Two gears side by side in a robot's wrist are fitted from one side, and their room then has to be closed. The lid is the most visible part of the wrist.

Datum: the first gear's axis, with the second 70 mm away along -x.
- The housing's face is an oval with 54 mm radius round both axes.
- M4 threads, 12 mm deep, are at (47, 0), (0, ±47), (-70, ±47) and (-117, 0).
- A 1 mm rubber gasket lies inside the screws in a rebate 0.8 mm deep.
- The gears' end screws stop 2 mm below the face.
- Keep within 10 mm of the face; no screw head or sharp rim may catch a hose.
- Grease inside, water jets outside (IP65). Light, as it rides at the arm's end.
- 600 a year.

A flat plate is enough, since the gears stay below the face. I use 6 mm aluminium 6061-T6, which is light and stiff enough to press the gasket between screws up to 70 mm apart. The rebate fixes the squeeze at 0.2 mm, because the plate bears on metal round it.

The outline follows the housing: 178 × 108 mm with round ends. It is cut by laser. The rim is then chamfered on a mill, and the screw holes are drilled and countersunk in a jig. Tumbling and powder coating follow.

Six 4.5 mm holes have 9 mm countersinks, so the heads lie flush. The rim's chamfer is 2.4 mm, about as large as it can be: the countersinks reach 51.5 mm from the gear axes and the chamfer begins at 51.6. A hose slides over the edge, and each head still has its full seat.

The part in CadQuery (millimetres):

```python
"""Wrist cover."""

import cadquery as cq

CLEAR = 4.5
SINK = 9
CHEEK_R = 54
CROSS_CENTRES = 2 * 35
COVER_RING = 47
COVER_THICK = 6
COVER_CHAMFER = 2.4
COVER_POINTS = [(COVER_RING, 0), (0, COVER_RING), (0, -COVER_RING), (-CROSS_CENTRES, COVER_RING), (-CROSS_CENTRES, -COVER_RING), (-CROSS_CENTRES - COVER_RING, 0)]

result = (
    cq.Workplane("XY")
    .center(-CROSS_CENTRES / 2, 0)
    .slot2D(CROSS_CENTRES + 2 * CHEEK_R, 2 * CHEEK_R)
    .extrude(COVER_THICK)
    .faces(">Z")
    .edges()
    .chamfer(COVER_CHAMFER)
    .faces(">Z")
    .workplane(origin=(0, 0, 0))
    .pushPoints(COVER_POINTS)
    .cskHole(CLEAR, SINK, 90)
)
```
